- Four of these centre each low-voltage coil on its core limb and pass sideways thrust from coil to limb.
- Datum: limb axis; x across the limb, y along its sides, heights from the coil's middle (mm).
- Limb: glass bands stand at x ±91 and are flat from y −64 to 64. There are four, each 25 high, at heights ±120 and ±360.
- Coil bore: a glass liner at x ±103, straight from y −45 to 70 and round beyond. The coil is 835 high.
- The coil's own duct spacers stand on the lines y −35 and y 60; support is needed on the same lines.
- It can only go in from above, once the coil is down.
- The limb is earthed; the coil is tested at 3 kV. Air must still rise through the gap.
- Class F temperatures, no motion in service.
- Quantity: 3600 a year.

Each wedge bridges the gap between an earthed limb and a winding, so it has to be an insulator that stays stiff when warm. Pultruded glass-reinforced bar in a class F grade does this, and its fibres run along the piece, the way it is driven. Sawing to length is the only operation.

- **12 thick:** the gap from band to liner is 103 − 91 = 12, so the wedge is driven in tight without a taper, and varnish keeps it there.
- **20 wide:** centred on y −35 and 60, it covers −45 to −25 and 50 to 70. Those are the two ends of the liner's straight side, so it never stands on the round. The rear one overhangs the limb's flat by 6 and still bears on 14.
- **835 long:** it backs the coil over its whole height and reaches all four bands. Between the wedges the gap stays open for air.

The model, in CadQuery:

```python
"""Limb wedge, upright. The origin is the middle of its lower end, which stands at x +-97, y -35 or 60, height -417.5 from the brief's datum."""

import cadquery as cq

CORE_STEPS = ((180, 128), (170, 160), (160, 180), (140, 210), (120, 230), (100, 244), (70, 260))
CORE_W = CORE_STEPS[0][0]
BAND_T = 1
COIL_H = 835
LV_R = 105
LINER_T = 2
LV_BORE_R = LV_R - LINER_T
WEDGE_W = 20  # beside the limb
WEDGE_T = LV_BORE_R - CORE_W / 2 - BAND_T
length = WEDGE_T
width = WEDGE_W
thick = COIL_H

result = cq.Workplane("XY").rect(length, width).extrude(thick)
```
